In the lens drive of an optical pickup, a magnet 5 mm wide, 4 mm high and 1.5 mm thick must send its flux through a moving coil and get it back; this part holds the magnet and closes that circuit. Distances run from the lens axis, heights from the flat steel base that it stands on. The coils occupy 4.1 to 4.9 mm, and the moving holder has a slot from 2.7 to 4.1 mm, 5.6 mm wide, in which part of the circuit must stand and stop the holder after 0.5 mm of sideways travel. The magnet's middle is at height 3.6 mm, and a cover lies at 6.1 mm. Two go in each pickup, so 2,000,000 are needed a year.

Flux has to cross the coil and return by a short path, which makes a U of mild steel the natural form: the magnet is glued inside the outer leg, and the inner leg stands in the holder's slot.

The inner leg runs from 3.0 to 3.8 mm, with 0.3 mm free on both sides. The outer leg starts at 6.9 mm, so 3.1 mm between the legs holds the 1.5 mm magnet and a 1.6 mm gap. A width of 4.6 mm leaves 0.5 mm to each end of the slot, and the leg's edges become the sideways stop. Legs 5.8 mm high cover the magnet's top at 5.6 mm and clear the cover by 0.3 mm.

A progressive die cuts and bends the 0.8 mm strip with 0.4 mm inside radii. The sheet is thin for the job. At 0.4 T in the gap the inner leg carries about 4 × 0.4/0.8 = 2 T, near saturation, so the field has to be measured.

The model, in OpenSCAD:

```openscad
// Yoke.

$fn = 96;

SHEET = 0.8;
BEND_R = 0.4;
INNER_LEG_X = 3;
OUTER_LEG_X = 6.9;
YOKE_W = 4.6;
YOKE_H = 5.8;

x0 = INNER_LEG_X;
x1 = OUTER_LEG_X + SHEET;
outer = BEND_R + SHEET;
eps = 0.01;

// Rectangle standing on y = 0, with its two bottom corners rounded
module round_bottom(width, height, r) {
    hull() {
        for (x = [r, width - r])
            translate([x, r]) circle(r);
        translate([0, r]) square([width, height - r]);
    }
}

module channel() {
    translate([x0 + SHEET, SHEET])
        round_bottom(x1 - x0 - 2 * SHEET, YOKE_H - SHEET + eps, BEND_R);
}

module yoke() {
    rotate([90, 0, 0])
        linear_extrude(YOKE_W, center = true)
            difference() {
                translate([x0, 0]) round_bottom(x1 - x0, YOKE_H, outer);
                channel();
            }
}

yoke();
```
